Four keys on a mower's control panel must work with wet hands and let no water into the electronics behind them. One part is to provide all four; 20,000 a year.

Datum: the circuit board's top face and the middle of the row of keys.
- Panel: underside 8.8 mm above the board, 2.2 mm thick, with four round holes of 12.5 mm at 7 and 21 mm to each side of the middle.
- One push switch on the board under each hole, up to 5.4 mm high.
- The panel's screws draw the board up to these distances and can clamp the part.
- Room: 10 mm in front of and behind the row. The board ends 9 mm behind it. Screw bosses, 6.4 mm across, stand 33 mm to each side and 2 mm behind the row. On the left the board has an 18 mm hole for a rocker switch, its middle 14 mm in front of the row and 35 mm to the side.
- Outdoors, 5 to 40 °C, sun and rain.

Keys and seal can be one soft piece, so I mould it in silicone, which keeps its spring in sun and cold.

It is a shallow box, 19.6 x 59 mm, open toward the board. Its corners are rounded to 6.5 mm and pass the rocker switch's hole by 0.6 mm; at 5 mm they would touch it. Its wall is 2 mm thick on the long sides, 1.2 mm at the ends, and 0.7 mm taller than the gap. A bead 0.3 mm high runs round the top. When the board is screwed up, 9.8 mm is squeezed into 8.8 mm, and the bead presses on the panel all round the four holes. Water that passes a key stops there.

The keys are 12 mm across, 0.25 mm clear of their holes all round, and stand 0.7 to 1 mm proud so that a finger finds them. Each hangs in a 0.7 mm web that flexes when pressed. Below it a 4 mm peg ends at least 5.45 mm above the board, just clear of the switch, so squeezing the seal doesn't press a key.

The squeeze shortens the wall by 10%. Long walls 1.2 mm thick and 8.8 mm high would bow at about 6%, even with both ends held. That would tilt the bead and could push a peg onto its switch. At 2 mm they bow at about 17%. The ends can stay at 1.2 mm, because the corners stiffen them. The extra 0.8 mm is on the outside, which leaves the webs their width. I have asked the board's designer to let the board reach 1 mm further back, or the rear wall's foot hangs 0.8 mm over its edge.

A foot that closed on the board all round would also shut in the box's air. Cooling from 40 to 5 °C, that air would pull each key down with up to 1.3 N, which can press a light switch. A notch 1 mm wide and 1 mm deep in the front wall's foot lets the box breathe on the dry side.

CAD program (CadQuery, mm):

```python
"""Keypad. The board squeezes its wall against the panel, which seals the keys' holes.

Drawn in the mower's coordinates: the board's top face is at z = 165.5 and the middle of the row at x = -221, y = 0. The row runs along y; x points to the front.
"""

import cadquery as cq

PANEL_Z = 176.5
PANEL_T = 2.2
PANEL_BOARD_Z = 165.5
KEYS, KEY_D = [(-221, 7), (-221, 21)], 12
KEYPAD, KEYPAD_SQUEEZE, KEYPAD_BEAD = (9, 29.5), 0.7, 0.3


def both(places):
    """Each place and its mirror image across the centre plane."""
    return [(x, side * y) for x, y in places for side in (1, -1)]


def prism(more, z0, z1, inset=0, draft=0):
    """The keypad's rounded outline from z0 to z1, wider by more on the long sides, then moved inward by inset; it narrows toward z1 by the draft."""
    outline = (
        cq.Sketch()
        .rect(2 * (KEYPAD[0] + more - inset), 2 * (KEYPAD[1] - inset))
        .vertices()
        .fillet(6.5 - inset)
    )
    return (
        cq.Workplane("XY", origin=(KEYS[0][0], 0, z0))
        .placeSketch(outline)
        .extrude(z1 - z0, taper=draft)
    )


ceiling, foot = PANEL_Z - PANEL_T, PANEL_BOARD_Z - KEYPAD_SQUEEZE
places = both(KEYS)

# The long walls are 0.8 thicker than the ends, on the outside; the bead keeps to their middle
pad = prism(0.8, foot, ceiling, draft=1).cut(prism(0, foot - 1, ceiling - 0.7, 1.2, 1))

# lets the box breathe
vent = cq.Workplane("XY", origin=(KEYS[0][0], 0, foot)).box(
    KEYPAD[0] + 2, 1, 2, centered=(False, True, True)
)
pad = pad.cut(vent)

bead = prism(0.4, ceiling, ceiling + KEYPAD_BEAD, 0.4).cut(
    prism(0.4, ceiling - 1, ceiling + 1, 1.3)
)

keys = (
    cq.Workplane("XY", origin=(0, 0, ceiling))
    .pushPoints(places)
    .circle(KEY_D / 2)
    .extrude(PANEL_Z + 1 - ceiling, taper=2)
)

# The YX plane faces down, with its local x along y
plungers = (
    cq.Workplane("YX", origin=(0, 0, ceiling - 0.7))
    .pushPoints([(y, x) for x, y in places])
    .circle(4 / 2)
    .extrude(ceiling - 0.7 - (PANEL_BOARD_Z + 5.45 + KEYPAD_BEAD), taper=2)
)

result = pad.union(bead).union(keys).union(plungers)
```
